In a robot joint's brake, a hardened steel lever is caught by a stop and must then slip, so that the motor runs down gently. This piece turns with the motor shaft and is the lever's friction face. Datum: the top of the bearing plate.

- Shaft Ø25, ground to Ø25.008 here for the bearing's press fit, with one Ø2 pin standing out 1.5 mm, its axis 0.8 mm below the datum.
- It stands on a bearing's inner ring, Ø28.8 outside, whose top is 2 mm below the datum. The fixed plate round it is open to Ø33.
- The lever's underside is 1.8 mm above the datum; its bore is Ø25.2 and its hub Ø41.
- Springs press the lever down with up to 550 N; it slips at up to 2.5 Nm.
- It must lift off the shaft by hand for service.
- 3,000 a year.

Bronze against hardened steel slips without seizing, so the collar is turned from hollow phosphor bronze bar.

A Ø28.8 foot stands on the bearing's inner ring only and passes through the plate's opening. Above it a flange of Ø39.6 and 1.3 mm thick gives the lever its face. The flange clears the fixed plate by 0.5 mm. Under 550 N the face sees about 0.75 MPa.

A slot 2.2 mm wide across the foot drops over the pin and drives the collar, so it lifts off freely once the lever is out. At 2.5 Nm the pin pushes with at most 190 N, and may leave a small print in the slot's side. The Ø25.04 bore has 0.016 mm of play a side on the shaft.

The part in OpenSCAD (millimetres):

```openscad
// Friction collar large. The shaft's pin drives it by the slot in its foot, and it lifts off.

$fn = 192;

SNUG = 0.02;
PLATE = 4.5;
PLATE_LIP = 0.8;
STAR_AT = 1.8;
WASHER_ROOM = 1.2;
BEARING_TOP = -PLATE_LIP - WASHER_ROOM;
DRIVE_SLOT = 2.2;
COLLAR_GAP = 0.5;

// Radii
journal = 12.5;
race = 14.4;
discs = [12.75, 19.8, 0.5];  // the slip clutch's disc springs: inner and outer radius, thickness

// It stands on the rear bearing's inner ring and carries the brake lever.
module friction_collar_outline() {
    bore = journal + SNUG;
    r = discs[1];
    polygon([
        [bore, BEARING_TOP], [race, BEARING_TOP], [race, COLLAR_GAP],
        [r, COLLAR_GAP], [r, STAR_AT], [bore, STAR_AT]
    ]);
}

difference() {
    rotate_extrude() friction_collar_outline();
    translate([-discs[1], -DRIVE_SLOT / 2, COLLAR_GAP - PLATE])
        cube([2 * discs[1], DRIVE_SLOT, PLATE]);
}
```
